Joins a mast's lower tube to its head tube across an open gap.
- Datum: the lower tube's end on the mast's centre line; x up, y forward.
- Both tubes are 40 mm square outside and 32 inside. The head tube starts at x = 335.
- Side bars, 40 mm apart, run past both. M8 bolts cross everything at x = -27, 232 and 397, and an M6 screw at 353, all on y = 0.
- A boom actuator's eye, 10 mm in radius, turns between the bars at (28, 6). Its rod leaves upward and forward. Drawn in, it leans only 8° forward, and its tube, 34 mm in diameter, begins 37 mm from the eye's centre.
- The mast's own actuator pulls with 3000 N at (45, -37). Its eye is 20 mm wide with a 12 mm bore, and its shoulder screw ends in M10.
- A cable is clipped behind at x = 225 and 300, with M5 screws 7 mm to the right of the centre line, seen facing forward.
- Slewing twists the mast with up to 100 N m.
- Outdoors; one a machine, ten a year.

The two bars alone would twist like a ladder, so the core has to be solid and fit both tubes. It is milled from 6061-T6 bar in three set-ups and anodised. Each end is a tongue 31.8 mm square in the tubes' 32 mm, 50 mm long below and 75 mm above.

Between them the core is 40 mm wide, to touch both bars, and lies behind the centre line. Beside the boom actuator its front stands at y = -9, which leaves 5 mm to the eye and about 3 mm to the end of the drawn-in actuator's tube. The narrowest neck, just above the lower tongue, is about 10.7 × 40 mm. If it carried all 100 N m alone, the shear would be 100 000 / (0.28 × 40 × 10.7²) = 78 MPa. A local boss reaches forward again for the middle bolt.

The clevis is cut from the same block, with a 20.4 mm slot and lugs of 9.8 mm. One lug is reamed to 12 mm and the other tapped M10, so the screw needs no nut. Half of 3000 N presses on the reamed lug with 13 MPa.

The model, in build123d:

```python
"""Mast core. x counts from the pivot at the mast's foot, so the brief's datum lies at x = 965; z runs to the left, seen facing forward."""

from collections import namedtuple
from build123d import *

Y = Vector(0, 1, 0)
Z = Vector(0, 0, 1)
SIDES = (-1, 1)
PITCH = {3: 0.5, 4: 0.7, 5: 0.8, 6: 1, 8: 1.25, 10: 1.5, 12: 1.75, 16: 1.5, 25: 1.5}
CLEAR = {3: 3.4, 4: 4.5, 5: 5.5, 6: 6.6, 8: 8.5, 10: 10.5}
Hole = namedtuple("Hole", "at along d depth thread sink reamed pointed", defaults=(0, 0, False, False))


def tapped(at, along, screw, depth, blind=False):
    return Hole(Vector(at), along, screw, depth + 4 * PITCH[screw] * blind, thread=depth)


BOOM = 40
MAST_WALL = 4
FORK_PLAY = 0.2
EYE_W = 20
EYE_BORE = 12
EYE_PLAY = 0.4
MAST_TUBE_END = 965
HEAD_FROM = 1300
CORE_BOLTS = (938, 1197, 1362)
HEAD_SCREW = 1318
LOWER_ROD_PIN = (993, 6)
MAST_ROD_PIN = (1010, -37)
CLEVIS_R = 12
CORE_FROM, CORE_TO, CORE_BACK, CORE_WAIST, CORE_END_PLAY = 915, 1375, -24, -9, 0.3
TONGUE = BOOM - 2 * MAST_WALL - FORK_PLAY
CORE_CLIPS = (1190, 1265)
CORE_CLIP_Z = -7


def across(x, y, d, width=BOOM, reamed=False):
    """A hole along z, right through a section of this width."""
    return Hole(Vector(x, y, width / 2), -Z, d, width, reamed=reamed)


CORE_CORNERS = [
    (CORE_FROM, -TONGUE / 2, 3), (MAST_TUBE_END + 12, -TONGUE / 2, 10), (MAST_ROD_PIN[0] - CLEVIS_R, MAST_ROD_PIN[1] - CLEVIS_R, 10), (MAST_ROD_PIN[0] + CLEVIS_R, MAST_ROD_PIN[1] - CLEVIS_R, 10),
    (MAST_ROD_PIN[0] + 30, CORE_BACK, 10), (HEAD_FROM - 20, CORE_BACK, 6), (HEAD_FROM - 5, -TONGUE / 2, 10), (CORE_TO, -TONGUE / 2, 3), (CORE_TO, TONGUE / 2, 3), (HEAD_FROM - 2, TONGUE / 2, 4),
    (HEAD_FROM - 22, -3, 10), (CORE_BOLTS[1] + 20, -3, 10), (CORE_BOLTS[1] + 7, 10, 6), (CORE_BOLTS[1] - 7, 10, 6), (CORE_BOLTS[1] - 20, -3, 10), (LOWER_ROD_PIN[0] + 100, -3, 20),
    (LOWER_ROD_PIN[0] + 55, CORE_WAIST, 20), (LOWER_ROD_PIN[0] - 14, CORE_WAIST, 12), (MAST_TUBE_END + 3, TONGUE / 2, 3), (CORE_FROM, TONGUE / 2, 3)]
CLEVIS_LUG = (BOOM - EYE_W - EYE_PLAY) / 2
CORE_HOLES = [across(CORE_BOLTS[0], 0, CLEAR[8], TONGUE), across(CORE_BOLTS[1], 0, CLEAR[8]), across(CORE_BOLTS[2], 0, CLEAR[8], TONGUE), across(HEAD_SCREW, 0, CLEAR[6], TONGUE),
              Hole(Vector(*MAST_ROD_PIN, -BOOM / 2), Z, EYE_BORE, CLEVIS_LUG, reamed=True), tapped((*MAST_ROD_PIN, BOOM / 2), -Z, 10, CLEVIS_LUG),
              *(tapped((x, CORE_BACK, CORE_CLIP_Z), Y, 5, 8, True) for x in CORE_CLIPS)]


def drill(holes):
    """Cuts the holes into the piece that is being built."""
    cutters = []
    for h in holes:
        mouth = Plane(h.at, z_dir=h.along)
        cutters.append(Solid.make_cylinder(h.d / 2, h.thread or h.depth, mouth))
        if h.thread and h.depth > h.thread:
            cutters.append(Solid.make_cylinder((h.d - PITCH[h.d]) / 2, h.depth, mouth))
        if h.pointed:
            cutters.append(Solid.make_cone(h.d / 2, 0, 0.3 * h.d, mouth.offset(h.depth)))
        if h.sink:
            cutters.append(Solid.make_cone(h.sink / 2, h.d / 2, (h.sink - h.d) / 2, mouth))
    if cutters:
        add(cutters, mode=Mode.SUBTRACT)


def outline(corners):
    with BuildSketch() as sketch:
        Polygon(*[c[:2] for c in corners], align=None)
        for x, y, radius in corners:
            if radius:
                fillet(sketch.vertices().sort_by_distance((x, y, 0))[0], radius)
    return sketch.sketch


shape = outline(CORE_CORNERS)
with BuildPart() as part:
    extrude(shape, amount=BOOM / 2, both=True)
    for start, end in ((CORE_FROM, MAST_TUBE_END + CORE_END_PLAY), (HEAD_FROM - CORE_END_PLAY, CORE_TO)):
        with Locations(*[((start + end) / 2, 0, s * (BOOM + TONGUE) / 2) for s in SIDES]):
            Box(end - start, BOOM, BOOM, mode=Mode.SUBTRACT)
    with Locations((MAST_ROD_PIN[0], CORE_BACK - BOOM / 2, 0)):
        Box(2 * BOOM, BOOM, EYE_W + EYE_PLAY, mode=Mode.SUBTRACT)
    drill(CORE_HOLES)

result = part.part
```
